An operator closes a machine vise with this hand crank, then pulls it off before cutting starts. Distances are from the vise's centre along the screw's axis. The screw ends in a square, 10 mm across flats with corners rounded to 12, which runs from a shoulder at 115.5 to its tip at 136.5. The machine table's edge lies at 120, and the moving arm must stay at least 10 mm outside it. Fixed stops below limit everything that swings there to a radius of 105. A normal pull is 200 N, and a strong one 350 N. Hands are oily, and the crank gets dropped among chips and coolant. The yearly quantity of 1,500 has to be made without forging or die-casting dies.

Leverage is short here, so I use most of the allowed radius: 92 mm to the grip, and 99.5 over the 15 mm boss. A hub 15 long and 19 across sets the arm's inner face at 130, 10 mm outside the table's edge, which is the least allowed.

The arm is 6.5 thick and tapers from 26.5 at the hub to 14.4 at the boss, as the bending does. The grip is a fixed bulb, 15 across, so there is no spindle to fit or lose. At its 9 mm neck, 350 N on the bulb's middle, 22 mm out, gives about 108 MPa.

The socket is 10.2 across, so it slips on easily, and it runs right through so that a broach can pass. Only 2.8 mm of wall remains at its corners under 32 N m, which calls for a strong steel: 42CrMo4, tempered to 30 HRC. Investment casting forms hub, arm and grip in one piece with rounded edges.

The part in CadQuery (millimetres):

```python
"""Crank."""

from math import asin, cos, sin
import cadquery as cq

SQUARE = 10
CRANK_R = 92
ARM_T = 6.5
ARM_EDGE_R = 1.5
ARM_ROOT_D, HUB_D, HUB_BLEND_R = 26.5, 19, 2
HUB_L, SOCKET, SOCKET_R, SOCKET_PILOT_D, SOCKET_MOUTH_D = 15, SQUARE + 0.2, 1.2, 10.5, 13
BOSS_D, BOSS_L, BOSS_BLEND_R, GRIP_TIP_R = 15, 19, 3, 3.5
GRIP_NECK_D, GRIP_NECK_Y, GRIP_D, GRIP_Y, GRIP_L = 9, 28, 15, 50, 70  # from the arm's inner face


def countersink(d):
    """A 90 degree cone from z = 0 down."""
    return (
        cq.Workplane("XZ")
        .polyline([(0, 0), (d / 2, 0), (0, -d / 2)])
        .close()
        .revolve(360, (0, 0, 0), (0, 1, 0))
    )


def make_crank_casting():
    """The hub's axis is Y; the arm's inner face is y = 0."""
    lean = asin((ARM_ROOT_D - BOSS_D) / 2 / CRANK_R)
    # Tapered arm, which runs into the boss
    low_r, high_r = ARM_ROOT_D / 2, BOSS_D / 2 - 0.3
    low_x, low_z = low_r * cos(lean), low_r * sin(lean)
    high_x, high_z = high_r * cos(lean), CRANK_R + high_r * sin(lean)
    arm = (
        cq.Workplane("XZ")
        .moveTo(-low_x, low_z)
        .threePointArc((0, -low_r), (low_x, low_z))
        .lineTo(high_x, high_z)
        .threePointArc((0, CRANK_R + high_r), (-high_x, high_z))
        .close()
        .extrude(-ARM_T)
        .faces("|Y")
        .edges()
        .fillet(ARM_EDGE_R)
    )
    # Hub
    hub = (
        cq.Workplane("XY")
        .lineTo(0, -HUB_L)
        .lineTo(HUB_D / 2, -HUB_L)
        .lineTo(HUB_D / 2, -HUB_BLEND_R)
        .tangentArcPoint((HUB_D / 2 + HUB_BLEND_R, 0), relative=False)
        .close()
        .revolve(360, (0, 0, 0), (0, 1, 0))
    )
    # Boss and bulb grip
    tip_h = GRIP_TIP_R / 2
    tip_r = (GRIP_TIP_R**2 + tip_h**2) / (2 * tip_h)
    tip_a = asin(GRIP_TIP_R / tip_r) / 2
    grip = (
        cq.Workplane("XY", origin=(0, 0, CRANK_R))
        .lineTo(BOSS_D / 2 - ARM_EDGE_R, 0)
        .tangentArcPoint((BOSS_D / 2, ARM_EDGE_R), relative=False)
        .lineTo(BOSS_D / 2, BOSS_L - ARM_EDGE_R)
        .tangentArcPoint((BOSS_D / 2 - ARM_EDGE_R, BOSS_L), relative=False)
        .lineTo(GRIP_NECK_D / 2 + 1, BOSS_L)
        .spline(
            [(GRIP_NECK_D / 2, GRIP_NECK_Y), (GRIP_D / 2, GRIP_Y), (GRIP_TIP_R, GRIP_L - tip_h)],
            tangents=[(-0.3, 1), (0, 1), (0, 1), (-0.7, 1)],
            includeCurrent=True,
        )
        .threePointArc((tip_r * sin(tip_a), GRIP_L - tip_r * (1 - cos(tip_a))), (0, GRIP_L))
        .close()
        .revolve(360, (0, 0, 0), (0, 1, 0))
    )
    return (
        arm.union(hub)
        .union(grip)
        .edges(cq.selectors.NearestToPointSelector((0, ARM_T, CRANK_R - BOSS_D / 2)))
        .fillet(BOSS_BLEND_R)
    )


socket = (
    cq.Workplane("XY")
    .box(SOCKET, 2 * HUB_L, SOCKET)
    .edges("|Y")
    .fillet(SOCKET_R)
    .union(cq.Workplane("XZ").circle(SOCKET_PILOT_D / 2).extrude(HUB_L, both=True))
)
mouth = countersink(SOCKET_MOUTH_D).rotate((0, 0, 0), (1, 0, 0), 90).translate((0, -HUB_L, 0))

result = make_crank_casting().cut(socket).cut(mouth)
```
